- Arm on a lifting head. It carries the outer guide block of a sliding fork, and a guide for an upright post.
- Datum: the side face of the head's main beam, a box section 80 mm high. The arm stands out square from it.
- At the far end, a steel block 80 high and 80 wide closes the arm. Its near face lies 445 mm from the datum.
- A 12 mm plate for the fork's block lies flush under arm and post guide, from 370 to 515 mm.
- Worst load: 3 kN down, 430 mm out and 80 mm to one side of the arm's middle, as a loaded fork draws back. Sag there should stay below 0.5 mm, so that the fork runs freely.
- All neighbours are structural steel and are joined for good.
- Dusty workshop air.
- 160 a year.

Sag decides the section. I take 80 x 80 x 4 box section: 3 kN at 430 mm gives 1.29 kN m, 46 MPa and 0.33 mm. The load hangs 80 mm beside the arm's middle, so 0.24 kN m of twist adds 0.06 mm. Shear in the arm's side walls adds 0.03 mm, and the plate's own bend 0.02 mm. That makes 0.44 mm, measured from the beam's face, inside the 0.5 mm allowed.

Eighty millimetres also matches the height of the beam and of the end block. Top and bottom then lie flush, and the plate underneath bears on the arm without packing.

The arm is S355 like its neighbours, sawn square to 445 mm and welded at both ends. Beam and block close the tube, so a 5 mm hole in the middle of its underside lets hot air out during welding. Facing down, it collects no dust.

The model, in CadQuery:

```python
"""Guide outrigger. x runs outward from the middle of the head: the beam's side face lies at x = 350. z = 0 is at half the arm's height."""

import cadquery as cq

VENT = 5  # lets the air out of a welded hollow
HEAD_BEAM = (100, 80, 5)
HEAD_BEAM_X = 300
OUTRIGGER = (80, 80, 4)
STRIPPER_X = 795
STRIPPER_T = 5
STRIPPER_BEAM = (50, 50, 4)  # the post stands in the middle of this beam
POST_X = STRIPPER_X + STRIPPER_T + STRIPPER_BEAM[0] / 2
POST_GUIDE = (60, *OUTRIGGER[:2])


def corner_radius(section):
    return 1.5 * section[2]


def tube(section, start, end):
    """Box section along x."""
    wide, high, wall = section
    plane = cq.Workplane("YZ", origin=(start, 0, 0))
    outer = plane.rect(wide, high).extrude(end - start).edges("|X").fillet(corner_radius(section))
    inner = (
        plane.rect(wide - 2 * wall, high - 2 * wall)
        .extrude(end - start)
        .edges("|X")
        .fillet(corner_radius(section) - wall)
    )
    return outer.cut(inner)


def vent(section, x=0):
    """Hole along z through the lower wall."""
    return cq.Workplane("XY", origin=(x, 0, -section[1] / 2)).circle(VENT / 2).extrude(section[2] + 1)


HEAD_SIDE = HEAD_BEAM_X + HEAD_BEAM[0] / 2
GUIDE_OUTRIGGER_END = POST_X - POST_GUIDE[0] / 2
section = OUTRIGGER
start = HEAD_SIDE
end = GUIDE_OUTRIGGER_END

result = tube(section, start, end).cut(vent(section, (start + end) / 2))
```
